Workpieces 40 mm in diameter slide down this floor into storage on a training station. Two lanes per station make 200 a year.

Datum: middle of the upper end, on the top face; s runs down the lane, which falls 22 degrees.

- A glued slide strip 62 mm wide covers the top from edge to edge.
- Side rails lie against both edges, on M4 screws at s = 24, 44 and 200, 6 mm below the top face. On the left, the upper two also carry the lane's only leg.
- An end stop closes the lower end with two M4 screws at x = ±22, 6 mm below the top face.
- A gripper sets pieces down with their centre at s = 85. Three parked pieces must leave that place free for a fourth.
- Pieces weigh up to 0.2 kg.

Length follows from the queue. The fourth piece ends at s = 85 + 20 = 105, and three more take 120 mm, so the stop must lie beyond 225. The floor is 228 mm long.

The load is under a kilogram. What the floor really has to do is hold screws in its edges, so it is 12 mm thick. An M4 thread at mid-thickness then has 4 mm of metal above and below it, and goes 9.5 mm deep.

A constant section with a flat top suits an extrusion, here 6063-T6, sawn to length and tapped in a jig. Three round hollows take out 12 % of the section. They lie within 13.5 mm of the middle, clear of the side threads and of the end threads at ±22.

Threads are cut in both edges at all three places, so rails and leg need no nuts. Once degreased, the smooth extruded face gives the strip a clean surface to stick to.

CAD program (CadQuery, mm):

```python
"""Chute floor."""

import cadquery as cq

PITCH = {2: 0.4, 3: 0.5, 4: 0.7, 5: 0.8, 8: 1.25, 10: 1.5}
CHUTE_L = 228
CHUTE_W = 62
CHUTE_T = 12
CHUTE_SCREW_S, CHUTE_PORT_X = (24, 44, 200), 22


def pair(a):
    return (-a / 2, a / 2)


def drilled(body, plane, points, d, depth):
    return body.copyWorkplane(cq.Workplane(plane)).pushPoints(points).circle(d / 2).cutBlind(-depth)


def tapped(body, plane, points, d, depth):
    """A blind thread, and the core hole under it."""
    body = drilled(body, plane, points, d, depth)
    return drilled(body, plane, points, d - PITCH[d], depth + 2 * PITCH[d])


section = cq.Workplane("XZ", origin=(0, 0, -CHUTE_T / 2))

floor = section.rect(CHUTE_W, CHUTE_T).extrude(-CHUTE_L).edges("|Y").fillet(0.5)
floor = (
    floor.copyWorkplane(section)
    .pushPoints([(0, 0)])
    .circle(4)
    .pushPoints([(x, 0) for x in pair(22)])
    .circle(2.5)
    .cutBlind(-CHUTE_L)
)

for x in pair(CHUTE_W):
    side = cq.Plane(origin=(x, 0, -CHUTE_T / 2), xDir=(0, 1, 0), normal=(x, 0, 0))
    floor = tapped(floor, side, [(s, 0) for s in CHUTE_SCREW_S], 4, 9.5)

end = cq.Plane(origin=(0, CHUTE_L, -CHUTE_T / 2), xDir=(1, 0, 0), normal=(0, 1, 0))
floor = tapped(floor, end, [(x, 0) for x in pair(2 * CHUTE_PORT_X)], 4, 9.5)

result = floor
```
